Purpose: close the underside of a servo, protect its circuit board and take the heads of the case screws. Heights are from the joint with the metal band above; x is from the middle.

The band is 39 x 19.2 outside with 1.2 corners, and its bore has straight sides 17.2 apart that can locate the cap; they run from x = -3.5 to 14.7, between the motor's seat and the corner posts. Four 2 mm screws with heads 3.5 across and 1.4 high pass at ±17.3, ±7.4; the heads must seat at -4.5. The motor, 16.4 across at its rear end, reaches down to -2.6 at x = -9.55, and its two terminals go on through the board to -4.2. The board's underside is at -3.4. It is 34 x 15.6 overall, from x = -17.4 to 16.6, cut in at the corners to 8.2 wide beyond x = ±14.8, and mustn't drop if the servo is knocked. A foam pad under it, 2.4 thick when free, should be squeezed by a third. At the +x end a grommet needs half a notch, 5.6 wide and 1.5 deep.

There is room down to -9. It flies outdoors, and we build 30,000 a year.

A shallow tray with posts in its corners suits a straight-pull mould, and PBT with 30% glass keeps its shape under the screw heads.

The pad sets the depth. Squeezed to 1.6 mm below the board, it puts the floor at -5.0, and 1 mm of floor makes the cap 6 mm high. That leaves 0.8 mm under the motor's terminals. The walls are 1.6 mm. The motor's end is wider than the tray, so a round relief eases the side walls there.

Each corner has a recess 1.5 mm high for a screw head, which then lies 0.1 mm inside the underside. Above the recesses the floor rises to ledges 0.2 mm under the board's corners. They catch the board after a knock but don't touch it otherwise. Two straight lips, 0.8 mm high and 0.5 mm thick, enter the band's bore with 0.1 mm of play a side. The grommet's half notch is open at the rim, so it needs no slide.

The model, in build123d:

```python
"""Bottom cap. z = 0 is its underside; the joint with the band is at z = 6."""

from math import radians, tan
from build123d import *

CASE_L, CASE_W, CORNER_R = 39, 19.2, 1.2
BAND_Z = 6
DRAFT = 0.6  # degrees
WALL, BAND_SIDE = 1.6, 1  # the cap, and the band's lead end; the band's sides
FLOOR = 1
SCREW_X, SCREW_Y = 17.3, 7.4
SCREW_CLEAR_D = 2.3
LOBE_R = 2.2
NOTCH, NOTCH_H = 4.2, 1.5  # corner recesses for the screw heads
LIP_H = 0.8
ROOT_R = 0.35  # fillet of inside corners
BAND_PLAY = 0.1
BAND_LIP_X = 6.2
BAND_LIP_L = 16.6
STAGES = ((9, 48, 0.3, 0.42, 20, 0.07), (11, 49, 0.3, 0.25, 25, 0.05), (9, 31, 0.45, 0.2, 25, 0.06), (12, 28, 0.55, 0.15, 22.5, 0.055))
CENTRES = [module * (pinion + wheel) / 2 for pinion, wheel, module, *_ in STAGES]
OUTPUT_X = 10
MIDDLE_X = OUTPUT_X - CENTRES[3]
MOTOR_X = MIDDLE_X - CENTRES[0]
END_PLAY = 0.2
LEAD_IN = 0.3
MOTOR_D = 17
MOTOR_L = 17
MOTOR_Z = 20.4
BOARD_T = 0.8
BOARD_TOP_Z = MOTOR_Z - MOTOR_L
BOARD_Z = BOARD_TOP_Z - BOARD_T
LEDGE_R = 3.6
NECK_W = 5.6
NECK_H = 3
CORNERS = [(sx * SCREW_X, sy * SCREW_Y) for sx in (-1, 1) for sy in (-1, 1)]
DOWN = (Align.CENTER, Align.CENTER, Align.MAX)
SLOPE = tan(radians(DRAFT))


def room(wall, lobe_r, z=0):
    """The inside of the case: a rectangle less the four corner posts."""
    with BuildSketch(Plane.XY.offset(z)) as outline:
        Rectangle(CASE_L - 2 * wall, CASE_W - 2 * wall)
        with Locations(*[(x * (1 + lobe_r / SCREW_X), y * (1 + lobe_r / SCREW_Y)) for x, y in CORNERS]):
            RectangleRounded(4 * lobe_r, 4 * lobe_r, lobe_r, mode=Mode.SUBTRACT)
    return outline.sketch


def drafted_room(wall, lobe_r, mouth, floor):
    """Sections of a moulded room at its mouth and its floor."""
    lean = abs(floor - mouth) * SLOPE
    return [room(wall, lobe_r, mouth), room(wall + lean, lobe_r + lean, floor)]


def band_lips(z, thick):
    """Two straight lips that enter the band's bore, between the motor's seat and the corner posts."""
    with BuildSketch(Plane.XY.offset(z)) as outline:
        with Locations((BAND_LIP_X, 0)):
            with GridLocations(0, CASE_W - 2 * (BAND_SIDE + BAND_PLAY) - thick, 1, 2):
                Rectangle(BAND_LIP_L, thick)
    return outline.sketch


ledge = BOARD_Z - END_PLAY
with BuildPart() as cap:
    with BuildSketch(Plane.XY.offset(BAND_Z)):
        RectangleRounded(CASE_L, CASE_W, CORNER_R)
    extrude(amount=-BAND_Z, taper=DRAFT)
    with BuildSketch(Plane.XY.offset(NOTCH_H)):
        with GridLocations(CASE_L, CASE_W, 2, 2):
            RectangleRounded(2 * NOTCH, 2 * NOTCH, NOTCH - CASE_L / 2 + SCREW_X)
    extrude(amount=-NOTCH_H, taper=-DRAFT, mode=Mode.SUBTRACT)
    # tray, eased round the motor; the floor rises round the recesses to ledges that catch the board's corners
    loft(drafted_room(WALL, LOBE_R, BAND_Z, ledge), ruled=True, mode=Mode.SUBTRACT)
    extrude(room(WALL + END_PLAY, LEDGE_R, ledge), FLOOR - ledge, taper=DRAFT, mode=Mode.SUBTRACT)
    fillet(cap.faces().filter_by(Plane.XY).filter_by_position(Axis.Z, FLOOR - 0.01, FLOOR + 0.01).edges(), ROOT_R)
    with Locations((MOTOR_X, 0, BAND_Z)):
        Cone(MOTOR_D / 2 - BAND_PLAY, MOTOR_D / 2, BAND_Z - BOARD_TOP_Z + LEAD_IN, align=DOWN, mode=Mode.SUBTRACT)
    extrude(band_lips(BAND_Z, WALL - BAND_SIDE - BAND_PLAY), LIP_H, taper=5)
    with Locations((CASE_L / 2, 0, BAND_Z)):
        Box(4 * WALL, NECK_W, NECK_H, mode=Mode.SUBTRACT)  # lower half of the grommet's notch
    with Locations(*[(x, y, BAND_Z) for x, y in CORNERS]):
        Cone(SCREW_CLEAR_D / 2 - BAND_Z * SLOPE, SCREW_CLEAR_D / 2, BAND_Z, align=DOWN, mode=Mode.SUBTRACT)

result = cap.part
```
